- Drives the wedge cam of a gripper up and down by 8 mm, with air at up to 7 bar on either side. One per gripper, 600 a year.
- Datum: the cylinder's roof, depths downward, piston at its top stop.
- Cylinder: 63 bore. A rod guide of 21.6 hangs from the roof to 6. The upper air hole, 2.5 wide, enters the wall at depth 2.
- Lower stop: a ring between radii 27.5 and 30.5, at depth 20.
- Cam: shank of 13.94, its end at depth 8.5, with an M8 thread up its middle.
- Springs: eight, 12.5 outside, evenly spaced at radius 18.8, from depth 31 up to 2.5. They push up with 301 to 494 N.
- Piston seal: bought, 63 × 53 × 3.4.
- Fixing: an M8 screw from below, on a bonded sealing washer 14 wide, holds the piston to the cam.
- Greatest thrust to the cam: 2,676 N, with some side load.
- Greased, -20 to 70 °C. Every millimetre of height counts.

The two stops and 8 mm of stroke leave 12 mm for the piston, so its features nest inside one another. A cup 22.4 mm wide and 6.5 mm deep swallows the rod guide. Below it, a socket 2 mm deep centres the shank, and a web of 3.5 mm takes the M8 screw. The full thrust shears that web at 2,676 / (π × 14 × 3.5) = 17 MPa.

Eight pockets, 13 by 9.5 mm, hold the springs under a 2 mm roof. They leave 1.2 mm of wall to the seal groove, which has a 53 mm root.

Only a 28 mm boss meets the cylinder's roof. The deck stays 0.5 mm lower and the outer edge 2.5 mm lower, so closing air can enter and spread. The skirt under the seal takes the side load.

It is turned from 7075 aluminium, so that lands, groove, cup and socket run true to each other, then milled for the pockets and hard anodised against wear.

The model, in CadQuery:

```python
"""Piston. Its z counts up from its underside, which lies 12 below the cylinder's roof at the top stop.

roof_z, guide_z, stop_h and piston_z count up from the cylinder's open end, 27 below the roof.
"""

import cadquery as cq

edge_break = 0.3
bore_d, stroke = 63, 8
roof_z = 27
rod_bore = 14
guide_d, guide_z = 21.6, 21  # a boss under the roof lengthens the rod guide and holds its seal
stop_h = 7
piston_z = stop_h + stroke
piston_d, piston_t = bore_d - 0.14, 9.5
piston_h = roof_z - piston_z
deck_d, deck_h = 54, piston_h - 0.5  # roofs the spring pockets
boss_d, socket_depth, piston_hole_d = 28, 2, 8.5
cup_d, cup_depth = guide_d + 0.8, roof_z - guide_z + 0.5  # clears the rod guide
seal_root_d = 53
seal_groove_w = 3.6
seal_z = 6  # the skirt under it takes the wedge's side load
pocket_d, pocket_depth, pocket_r, spring_count = 13, 9.5, 18.8, 8


def turned(*profile):
    """The solid of an (r, z) profile."""
    return cq.Workplane("XZ").polyline(profile).close().revolve(360, (0, 0, 0), (0, 1, 0))


def pocket(d, depth, mouth=edge_break):
    """A chamfered flat-bottomed hole below z = 0."""
    return turned((0, 0), (d / 2 + mouth, 0), (d / 2, -mouth), (d / 2, -depth), (0, -depth))


cup, socket, spring_pocket = pocket(cup_d, cup_depth), pocket(rod_bore, socket_depth), pocket(pocket_d, pocket_depth)
spring_pocket = spring_pocket.rotate((0, 0, 0), (1, 0, 0), 180)
spring_pockets = (
    cq.Workplane("XY")
    .polarArray(pocket_r, 0, 360, spring_count)
    .eachpoint(lambda loc: spring_pocket.val().moved(loc))
)
seal_groove = (
    cq.Workplane("XY", origin=(0, 0, seal_z - seal_groove_w / 2))
    .circle(bore_d / 2)
    .circle(seal_root_d / 2)
    .extrude(seal_groove_w)
)

piston = (
    cq.Workplane("XY")
    .circle(piston_d / 2)
    .extrude(piston_t)
    .edges("%CIRCLE")
    .chamfer(edge_break)
    .union(cq.Workplane("XY").circle(deck_d / 2).extrude(deck_h))
    .union(cq.Workplane("XY").circle(boss_d / 2).extrude(piston_h))
    .faces(">Z")
    .workplane()
    .hole(piston_hole_d)
    .cut(seal_groove)
    .cut(cup.translate((0, 0, piston_h)))
    .cut(socket.translate((0, 0, piston_h - cup_depth)))
    .cut(spring_pockets)
)

result = piston
```
